Our spray drone needs a tank for 50 litres of pesticide mix, with room for foam, 4,000 times a year. Heights are above ground, from the aircraft's centre, y rearward.

Two 32 mm rails run fore and aft at x = ±128, undersides at 436 mm; M6 bolts come down at y = ±88 and ±168. Two pads support the floor at x = ±224, height 196, rising 22.7° outward. Full thrust makes the load 930 N. The legs, of 29 mm tube, pass the front and rear walls: at height 400 their axes are at x = ±203, y = ±222, and they lean away below. Behind, a plate stands at y = 221, and two 42 mm pump motors reach forward to y = 155 at x = ±52, height 178. Stay 40 mm off the ground.

It is filled from either side with the aircraft overhead, whose corners reach x = ±255 at 507 mm. The screw caps fit a 104 mm neck with a thread of 5 mm pitch, and the strainers are 80 mm. The outlet is a weld-on fitting with a 24 mm spigot. A level sensor sits on top, with M6 at (±24, 90).

Two necks, a sump and hollows for the pumps make a shape with no simple core. Rotational moulding in HDPE forms it in one piece, with tooling that a few thousand a year can pay for; the material resists the mix.

The body encloses 62 litres in a 2.6 mm wall. Filled to the brim it takes about 60, since the necks join the roof 14 mm below its top and some air stays there. Its floor slopes at the pads' angle and leads everything to a sump, whose bottom is 48 mm above ground. The outlet stub leaves it rearward at 70 mm. A scoop in the lower rear wall clears the pump motors; the front has the same, so the tank is symmetric there. Panels sunk 6 mm into both walls at x = ±212 leave the legs nearly 8 mm.

Two raised beads, 46 mm wide, meet the rails. Their eight 9 mm holes take inserts, some close to the upright walls.

The necks stand at x = ±311 and lean out 22°, clear of the aircraft's corners. Each has two turns of thread moulded on. They are closed in the mould and routed open to 80 mm; small holes are drilled in a jig.

The part in CadQuery (millimetres):

```python
"""Tank. Holds about 60 litres to the brim. It is rotomoulded, as suits two necks, a sump and some thousands a year."""

import math
import cadquery as cq

FRAME_X = 142
BEAM_LINE = 14
LINE_X = FRAME_X - BEAM_LINE
POST_Y = 88
RAIL = 31.75
RAIL_Z = 452
TANK_WALL, TANK_EDGE, TANK_X, TANK_Y, TANK_TOP = 2.6, 14, 354, 205, RAIL_Z - RAIL / 2 - 1.5
TANK_FACETS = [((TANK_X, 0, 250), (TANK_X, 0, 350), (350, 138, 250)), ((350, 138, 250), (350, 138, 350), (245, TANK_Y, 250)),
               ((TANK_X, 0, 250), (110, 0, 148), (110, 138, 151)), ((0, TANK_Y, 236), (99, TANK_Y, 236), (0, 120, 150)),
               ((TANK_X, 0, 358), (285, 0, 410), (285, 138, 406)), ((285, 0, 410), (170, 0, 436), (170, 138, 433)),
               ((0, TANK_Y, 394), (99, TANK_Y, 394), (0, 150, 434))]
KEEL_FACETS = [((126, 0, 170), (97, 0, 108), (94, 90, 108)), ((0, 122, 170), (50, 122, 170), (0, 80, 112)),
               ((97, 0, 108), (30, 0, 95), (30, 80, 102))]
TANK_PANELS = [(0, 56, 7), (-212, 14, 6), (212, 14, 6)]
SCOOP_FACETS = [((0, TANK_Y, 280), (50, TANK_Y, 280), (0, 122, 168)), ((74, TANK_Y, 280), (102, TANK_Y, 236), (66, 122, 168))]
NECK_AT, NECK_LEAN, NECK_D, NECK_BORE = (311, 458), 22, 104, 80
THREAD_PITCH = 5
THREAD_H = 2.4
THREAD_TIP = 1.4
THREAD_START = -16.5
BEAD_W, BEAD_END, BEAD_TOP, HANGER_Y = 46, 194, RAIL_Z - RAIL / 2, 168  # the tank hangs by two beads, bolted close to its upright walls
OUTLET_Y = 66
OUTLET_Z = 70
OUTLET_D = 36
NIPPLE_SPIGOT = 24
LEVEL_Y = 90
LEVEL_SCREW = 24
BOTH = (-1, 1)


def four(x, y):
    return [(-x, -y), (x, -y), (x, y), (-x, y)]


def placed(feature, place):
    return cq.Workplane(obj=feature.val().moved(place))


def join(body, feature, radius):
    """The body with a feature added and the seam between them rounded."""
    skins = [feature.shells().val(), body.shells().val()]

    def on_seam(edge):
        middle = cq.Vertex.makeVertex(*edge.positionAt(0.5).toTuple())
        return all(middle.distance(skin) < 0.005 for skin in skins)

    return body.union(feature).edges().filter(on_seam).fillet(radius)


def faceted(box, facets, inset, radius, quarters=four(1, 1)):
    """A convex body: a box cut by facets and their mirror images, drawn in by inset, then grown by a radius."""
    x, y0, y1, z0, z1 = box
    middle = cq.Vector(0, (y0 + y1) / 2, (z0 + z1) / 2)
    core = cq.Workplane("XY", origin=middle.toTuple()).box(2 * (x - inset), y1 - y0 - 2 * inset, z1 - z0 - 2 * inset)
    for facet in facets:
        for sx, sy in quarters:
            a, b, c = [cq.Vector(sx * u, sy * v, w) for u, v, w in facet]
            out = (b - a).cross(c - a).normalized()
            out = out if out.dot(a - middle) > 0 else out * -1
            core = core.cut(cq.Workplane(cq.Plane(a - out * inset, normal=out)).rect(2000, 2000).extrude(1000))
    # a closed shell is hollow: its outer skin bounds the grown body
    skin = max(core.solids().shell(radius).shells().vals(), key=lambda s: s.Area())
    return cq.Workplane(obj=cq.Solid.makeSolid(skin))


NECKS = [cq.Location((0, 0, 0), (0, 0, 1), a) * cq.Location((NECK_AT[0], 0, NECK_AT[1]), (0, 1, 0), NECK_LEAN) for a in (0, 180)]
OUTLET = cq.Location((0, OUTLET_Y, OUTLET_Z), (1, 0, 0), -90)
LEVEL_SCREWS = [(s * LEVEL_SCREW, LEVEL_Y) for s in BOTH]
HANGERS = four(LINE_X, POST_Y) + four(LINE_X, HANGER_Y)


def neck_thread(crest, start, turns):
    """A trapezoidal thread of 30 degrees round the z axis."""
    root = NECK_D / 2 - 0.4
    half = THREAD_TIP / 2 + (crest - root) * math.tan(math.radians(15))
    turn = (
        cq.Workplane("XZ")
        .polyline([(root, -half), (crest, -THREAD_TIP / 2), (crest, THREAD_TIP / 2), (root, half)])
        .close()
        .sweep(cq.Wire.makeHelix(THREAD_PITCH, THREAD_PITCH, root), isFrenet=True)
    )
    thread = turn.translate((0, 0, start))
    for k in range(1, turns):
        thread = thread.union(turn.translate((0, 0, start + k * THREAD_PITCH)))
    return thread


def tank_body(inset):
    body = faceted((360, -TANK_Y, TANK_Y, 150, TANK_TOP), TANK_FACETS, TANK_EDGE, TANK_EDGE - inset)

    scoop = faceted((170, 60, 300, 100, 330), SCOOP_FACETS, 8, 8 + inset, four(1, 1)[2:])
    body = body.cut(scoop).cut(scoop.rotate((0, 0, 0), (0, 0, 1), 180))

    for x, half, depth in TANK_PANELS:
        u = half + inset * math.tan(math.atan2(16, 32) / 2)
        v = TANK_Y - depth - inset
        panel = (
            cq.Workplane("XY", origin=(x, 0, 200))
            .polyline([(-u, v), (u, v), (u + 32, v + 16), (-u - 32, v + 16)])
            .close()
            .extrude(TANK_TOP - 200)
            .edges("|Z and <Y")
            .fillet(12 + inset)
        )
        body = body.cut(panel).cut(panel.mirror("XZ"))

    for x in (-LINE_X, LINE_X):
        bead = (
            cq.Workplane("XY", origin=(x, 0, 370))
            .rect(BEAD_W - 2 * inset, 2 * (BEAD_END - inset))
            .extrude(BEAD_TOP - inset - 370)
            .edges("|Z")
            .fillet(14 - inset)
            .faces(">Z")
            .edges()
            .fillet(7 - inset)
        )
        body = join(body, bead, 1 + inset)

    body = body.union(faceted((160, -150, 150, 80, 190), KEEL_FACETS, TANK_EDGE, TANK_EDGE - inset))
    sump = (
        cq.Workplane("XZ")
        .polyline([(0, 48 + inset), (24 - 0.6 * inset, 48 + inset), (62 - 1.1 * inset, 125), (0, 125)])
        .close()
        .revolve(360, (0, 0, 0), (0, 1, 0))
        .faces("<Z")
        .edges()
        .fillet(14 - inset)
    )
    body = body.union(sump)

    for place, d, length in [(n, NECK_D, 125) for n in NECKS] + [(OUTLET, OUTLET_D, OUTLET_Y - 12)]:
        spout = (
            cq.Workplane("XY", origin=(0, 0, -length))
            .circle(d / 2 - inset)
            .extrude(length - inset)
            .faces(">Z")
            .edges()
            .fillet(4.6 - inset)
        )
        body = join(body, placed(spout, place), 2 + inset)
    return body


tank = tank_body(0)
ridge = neck_thread(NECK_D / 2 + THREAD_H, THREAD_START, 2)
for neck in NECKS:
    tank = tank.union(placed(ridge, neck))

tank = tank.cut(tank_body(TANK_WALL))

bore = cq.Workplane("XY", origin=(0, 0, -5)).circle(NECK_BORE / 2).extrude(6)
for neck in NECKS:
    tank = tank.cut(placed(bore, neck))

for spots, z in ((HANGERS, BEAD_TOP), (LEVEL_SCREWS, TANK_TOP)):
    tank = tank.cut(cq.Workplane("XY", origin=(0, 0, z)).pushPoints(spots).circle(9 / 2).extrude(-5))
tank = tank.cut(placed(cq.Workplane("XY").circle(NIPPLE_SPIGOT / 2).extrude(-5), OUTLET))

result = tank
```
